Inside the pump's upper shell we need a fixed point that takes heat from a copper arm into the water-cooled wall. Zero is the arm's top edge; radii are from the pump's axis.

The wall is 304, 2 mm thick, 99 mm in inside radius. Outside it, two turns of the water tube pass this place, centred 42 and 60 mm below zero. The arm is 5 mm thick, 32 mm high and ends at radius 96. It lies on the radial centre plane, and your piece stands against one flank of it. The clamp that presses them together reaches across 10 mm from that flank.

A baffle of 86 mm radius must still pass up and down the pump. The heat is up to 10 W. The piece is brazed to the wall by torch and then lives in vacuum and oil vapour. We need 300 a year.

Stainless steel conducts poorly, so heat must enter the wall right behind the water tube. The arm ends 32 mm down, above both turns. The lug therefore runs on to 68 mm and lies behind the two of them.

It is a block of copper, 10 mm thick to suit the clamp, sawn from flat bar. It stands 12 mm out from the wall, to radius 86.6. This leaves the 86 mm baffle 0.6 mm to pass and still gives the arm 9.4 mm of overlap over its full height.

Because the lug stands beside the centre plane, its foot is sawn a little over 4° off square to face the wall. The foot is flat. Its long edges touch the round wall and the middle stands off by 5² / 198 = 0.13 mm, a gap that silver braze fills. The brazed foot is 10 x 68 mm. There are no holes, so no pockets hold oil or air.

The model, in FreeCAD:

```python
"""Cold lug. The origin is the middle of the foot, level with the arm's top edge; x runs along the arm, from the wall toward the pump's axis."""

from math import sqrt
import FreeCAD as App
import Part
from FreeCAD import Vector

WALL = 2
UPPER_R = 101
ARM_T = 5
LUG_T, LUG_L, LUG_H = 10, 12, 68  # the lug runs down behind two turns of the coil
LUG_Y = -(ARM_T + LUG_T) / 2
LUG_X = -sqrt((UPPER_R - WALL) ** 2 - (LUG_T / 2) ** 2 - LUG_Y ** 2)

foot_x = LUG_T / 2 * LUG_Y / LUG_X  # the foot lies on the wall
profile = Part.makePolygon([
    Vector(foot_x, -LUG_T / 2, -LUG_H),
    Vector(LUG_L, -LUG_T / 2, -LUG_H),
    Vector(LUG_L, LUG_T / 2, -LUG_H),
    Vector(-foot_x, LUG_T / 2, -LUG_H),
    Vector(foot_x, -LUG_T / 2, -LUG_H),
])

result = Part.Face(profile).extrude(Vector(0, 0, LUG_H))
Part.show(result)
```
